- Seats bending and parting punches in a press die, within 0.005 mm. They stand on a hardened backing plate, z=0.
- Datum: shoe's exit end, strip centreline. Slashes list values in turn; shapes repeat at ±y.
- Parting punch, single, 4 mm corners: (126/180,-24) (180/135,24) (126,15).
- End punches, 1 mm corners: (44/53,39) (67/75,26) (75,33) (80,37/43) (75,47/56) (44,56).
- Bending punches, 2 mm corners: flange (139/179,84) (179,117) (174/151,122) (139,110); tab (248–301,76–120); step (380/434,75) (442,92/139) (380,139); wiper (115.5–128.5,57–97).
- Flange punches push 5 kN sideways, up to 77 mm beyond the plate.
- Offset punches' risers stand on its face: M8 (510,±87) (518/537,±113), 6 mm dowels (506,±103) (551,±113).
- Guide pins, 20.02 mm, heads 24x5: (62,±159) (507,-159) (519,159).
- 32 mm spring holes: (90,±95) (212/472,±115) (340,±120) (98/250/380/500,0).
- 16 mm bolts: (130/446,±169) (222,±44) (542,±50) (53,±77).
- M20 nut: (26,0).
- Stripper approaches to z=32; keep 4 mm reserve.
- Space: x=0–572, y=±194. Yearly: one.

Bending pushes the tall punches sideways, so their seats matter more here than plain strength. A flange punch brings up to 5 kN x 77 mm = 385 N m to the face of the plate. The pressure from that tilting falls with the square of the seat's depth, so every seat runs through the full 28 mm. A thicker plate would eat into the 4 mm reserve in front of the stripper.

The seats are wire-cut with 0.01 mm of gap a side, close enough to locate a punch that can still be drawn out. The seated punches' vertical thrust goes into the backing plate, and the risers spread theirs, so milled and ground C45 will do without hardening.

Guide pins are pressed in from behind, their heads in 5 mm recesses. The risers get M8 threads and reamed dowel holes in the face.

Eight M10 screws, sunk 12 mm, and two 10 mm dowels fix the plate. Four M12 threads take eye bolts. A 68 mm wide notch at the exit end clears the clamp nut.

CAD program (CadQuery, mm):

```python
"""Forming punch plate."""

import cadquery as cq

FRONT, REAR = -1, 1


def on(side, points):
    """Places of the rear side, put on the given side."""
    return [(x, side * y) for x, y in points]


def both(*points):
    return on(FRONT, points) + on(REAR, points)


def rectangle(x0, x1, y0, y1):
    return [(x0, y0), (x1, y0), (x1, y1), (x0, y1)]


PLATE_W, PLATE_R, EDGE = 368, 2, 1
FORM_X = (12, 570)
PUNCH_PLATE_T = 28
DOWEL_GRIP = 0.01
DOWEL_SLIP = 0.015
SEAT_GAP = 0.01
EXIT_NOTCH_X, EXIT_NOTCH_D, EXIT_NOTCH_R = 36, 68, 8
PIN_D = 20
PIN_HEAD_D = 24
PIN_HEAD_T = 5
FORM_PINS = [(62, -159), (507, -159), (62, 159), (519, 159)]  # one is offset: the halves close one way only
SPRING_HOLE = 32
FORM_SPRINGS = both((90, 95), (212, 115), (340, 120), (472, 115)) + [(x, 0) for x in (98, 250, 380, 500)]
BOLT_D = 16
PAD_BOLTS, EXIT_BOLTS = both((222, 44), (542, 50)), both((53, 77))
FORM_BOLTS = both((130, 169), (446, 169)) + PAD_BOLTS + EXIT_BOLTS
FORM_SCREWS, FORM_DOWELS = both((35, 118), (200, 165), (380, 165), (550, 145)), [(100, -165), (480, 165)]
STACK_SEAT = 12
EYE_M, EYE_DEPTH = 12, 22
FORM_EYES = both((235, 160), (340, 160))
FORM_TOOLING = both((180, 160), (472, 86))

# Cutting punches
TRIM_R = 1
END_CORNERS = [(44, 39), (53, 39), (67, 26), (75, 26), (75, 33), (80, 37), (80, 43), (75, 47), (75, 56), (44, 56)]
PARTING_CORNERS, PARTING_R = [(126, -24), (180, -24), (180, 24), (135, 24), (126, 15)], 4

# Forming punches of the rear side
FORM_R = 2
FORMS = {
    "flange": [(139, 84), (179, 84), (179, 117), (174, 122), (151, 122), (139, 110)],
    "tab": rectangle(248, 301, 76, 120),
    "step": [(380, 75), (434, 75), (442, 92), (442, 139), (380, 139)],
    "wiper": rectangle(122 - 6.5, 122 + 6.5, 77 - 20, 77 + 20),
}
OFFSET_SCREWS, OFFSET_DOWELS = [(510, 87), (518, 113), (537, 113)], [(506, 103), (551, 113)]
TAP_DRILL = {8: 6.8, 12: 10.2}
CLEARANCE = {6: 6.6, 10: 11}
COUNTERBORE = {10: 18}


def seat(corners, radius):
    """A punch's seat through the plate: a polygon with rounded corners, grown by the gap."""
    outline = cq.Wire.makePolygon([cq.Vector(x, y) for x, y in corners], close=True)
    outline = outline.fillet2D(radius, outline.Vertices())
    return cq.Workplane(obj=outline).toPending().offset2D(SEAT_GAP).extrude(PUNCH_PLATE_T)


# Plate with its exit notch
plate = (
    cq.Workplane("XY")
    .polyline(rectangle(*FORM_X, -PLATE_W / 2, PLATE_W / 2))
    .close()
    .extrude(PUNCH_PLATE_T)
    .edges("|Z")
    .fillet(PLATE_R)
)
notch = cq.Workplane("XY").slot2D(2 * EXIT_NOTCH_X + EXIT_NOTCH_D, EXIT_NOTCH_D).extrude(PUNCH_PLATE_T)
notch_mouth = cq.selectors.BoxSelector(
    (FORM_X[0] - 1, -EXIT_NOTCH_D / 2 - 1, -1),
    (FORM_X[0] + 1, EXIT_NOTCH_D / 2 + 1, PUNCH_PLATE_T + 1),
)
plate = plate.cut(notch).edges(notch_mouth).fillet(EXIT_NOTCH_R)
plate = plate.faces("|Z").edges().chamfer(EDGE)

# Holes from the face
plate = (
    plate.faces(">Z")
    .workplane(origin=(0, 0, 0))
    .pushPoints(FORM_SPRINGS).hole(SPRING_HOLE)
    .pushPoints(FORM_BOLTS).hole(BOLT_D + 1)
    .pushPoints(FORM_TOOLING).hole(CLEARANCE[6])
    .pushPoints(FORM_SCREWS).cboreHole(CLEARANCE[10], COUNTERBORE[10], STACK_SEAT)
    .pushPoints(FORM_DOWELS).hole(10 + DOWEL_SLIP)
    .pushPoints(FORM_PINS).hole(PIN_D)
    .pushPoints(FORM_EYES).cboreHole(TAP_DRILL[EYE_M], EYE_M, EYE_DEPTH)
    .pushPoints(both(*OFFSET_DOWELS)).hole(6 - DOWEL_GRIP)
    .pushPoints(both(*OFFSET_SCREWS)).cboreHole(TAP_DRILL[8], 8, 19)
)

# Pin heads, sunk into the back
plate = plate.cut(cq.Workplane("XY").pushPoints(FORM_PINS).circle((PIN_HEAD_D + 1) / 2).extrude(PIN_HEAD_T))

# Punch seats
plate = plate.cut(seat(PARTING_CORNERS, PARTING_R))
for opening in [seat(END_CORNERS, TRIM_R)] + [seat(corners, FORM_R) for corners in FORMS.values()]:
    plate = plate.cut(opening).cut(opening.mirror("XZ"))

result = plate
```
